Design the last gear of a toy's drive, which is also half of its overload clutch. A 10-tooth nylon pinion of module 0.5, 12.1 mm away, drives it at 3.8:1; its 20° teeth are shifted outward by 0.15 mm. On one side it meets a nylon collar, whose face is the datum. The collar has a sleeve 4.8 mm across and 1.7 mm long, and six teeth between radii of 3.3 and 5.2 mm, each 0.6 mm high and 2.2 mm wide at its root, with 40° ramps. A coil spring, 4.8 mm outside and 3.6 mm inside, presses on the other side with 11 N, and with 12.5 N when the gear stands on the crests of those teeth. The pinion spans from 0.2 mm behind the datum to 4.1 mm toward the spring. A hexagonal shaft, 3.46 mm over its corners, passes through and must turn free. The gear turns at 81 rpm, passes 0.065 N m, and must slip at roughly 0.09 N m when a child holds a leg. Annual quantity: 100,000.

The ratio needs 38 teeth, which makes the gear 19.8 mm across. Pinion and collar are nylon, so the gear is moulded in acetal, which slides well against both.

It is 2.6 mm wide. When it climbs the clutch teeth it moves 0.6 mm toward the spring and then spans 0.6 to 3.2 mm, still inside the pinion's width. The drive therefore stays in mesh while it slips. At 0.09 N m the teeth carry 0.09 / 0.0095 = 9.5 N.

Six recesses in the collar's side follow its ramps with 0.06 mm of side play on each flank and are 0.63 mm deep, so the faces meet before the tips. A 4.9 mm counterbore, 1.8 mm deep, centres the gear on the sleeve. Behind it a 3.62 mm hole clears the shaft's corners and leaves 0.8 mm of floor. The flat back gives the spring an even seat.

CAD program (FreeCAD, mm):

```python
"""Output gear. Free on the collar's sleeve: it drives through the clutch. The collar's face lies at z = 5.2, and the spring on the -z side."""

import math
import FreeCAD as App
import Part
from FreeCAD import Vector

MODULE = 0.5
BACKLASH = 0.05
WHEEL_SHIFT = -0.2
OUTPUT_TEETH = 38
SHAFT_AF = 3
OUTPUT_X = (2.6, 5.2)
CLUTCH_DOGS, CLUTCH_R, SLEEVE_D, SLEEVE_L = 6, (3.3, 5.4), 4.8, 1.7
DOG_W, DOG_H, DOG_RAMP = 2.2, 0.6, 40  # degrees from the face


def slope(degrees):
    return math.tan(math.radians(degrees))


def gear_outline(teeth, shift):
    """Involute teeth at 20 degrees, the first on +x."""
    pitch_r, pressure = MODULE * teeth / 2, math.radians(20)
    base = pitch_r * math.cos(pressure)
    tip = pitch_r + MODULE * (1 + shift)
    root = pitch_r - MODULE * (1.25 - shift)
    start = max(base, root)
    middle = (start + tip) / 2

    def involute(angle):
        return math.tan(angle) - angle

    def half(r):
        thickness = MODULE * (math.pi / 2 + 2 * shift * math.tan(pressure)) - BACKLASH
        return thickness / (2 * pitch_r) + involute(pressure) - involute(math.acos(min(base / r, 1)))

    def spot(k, way, r):
        angle = 2 * math.pi * (k % teeth) / teeth + way * half(r)
        return Vector(r * math.cos(angle), r * math.sin(angle), 0)

    edges = []
    for k in range(teeth):
        if start > root:
            edges.append(Part.makeLine(spot(k, -1, root), spot(k, -1, start)))
        edges.append(Part.Arc(spot(k, -1, start), spot(k, -1, middle), spot(k, -1, tip)).toShape())
        edges.append(Part.makeLine(spot(k, -1, tip), spot(k, 1, tip)))
        edges.append(Part.Arc(spot(k, 1, tip), spot(k, 1, middle), spot(k, 1, start)).toShape())
        if start > root:
            edges.append(Part.makeLine(spot(k, 1, start), spot(k, 1, root)))
        edges.append(Part.makeLine(spot(k, 1, root), spot(k + 1, -1, root)))
    return Part.Face(Part.Wire(edges))


def spur(teeth, z0, z1):
    outline = gear_outline(teeth, WHEEL_SHIFT)
    return outline.translated(Vector(0, 0, z0)).extrude(Vector(0, 0, z1 - z0))


def dog(play):
    """A greased clutch tooth. With the drag of the sliding gear's teeth and bore, it lets go at 0.076, 0.092 and 0.114 N m for a friction of 0.1, 0.15 and 0.2."""
    root = DOG_W / 2 + 2 * play
    tip = root - (DOG_H + play) / slope(DOG_RAMP)
    face = OUTPUT_X[1]
    floor = face - DOG_H - play
    r0, r1 = CLUTCH_R[0] - 2 * play, CLUTCH_R[1] - 0.2 + 2 * play
    profile = Part.makePolygon([
        Vector(r0, -tip, floor),
        Vector(r0, tip, floor),
        Vector(r0, root, face),
        Vector(r0, -root, face),
        Vector(r0, -tip, floor),
    ])
    return Part.Face(profile).extrude(Vector(r1 - r0, 0, 0))


gear = spur(OUTPUT_TEETH, *OUTPUT_X)

clutch_dog = dog(0.03)
for i in range(CLUTCH_DOGS):
    gear = gear.cut(clutch_dog.rotated(Vector(0, 0, 0), Vector(0, 0, 1), 360 * i / CLUTCH_DOGS))

bore = Part.makeCylinder(SHAFT_AF / math.sqrt(3) + 0.08, OUTPUT_X[1] - OUTPUT_X[0] + 2, Vector(0, 0, OUTPUT_X[0] - 1))
counterbore_depth = SLEEVE_L + 0.1
counterbore = Part.makeCylinder(SLEEVE_D / 2 + 0.05, counterbore_depth + 1, Vector(0, 0, OUTPUT_X[1] - counterbore_depth))
gear = gear.cut(bore).cut(counterbore)

result = gear
Part.show(result)
```
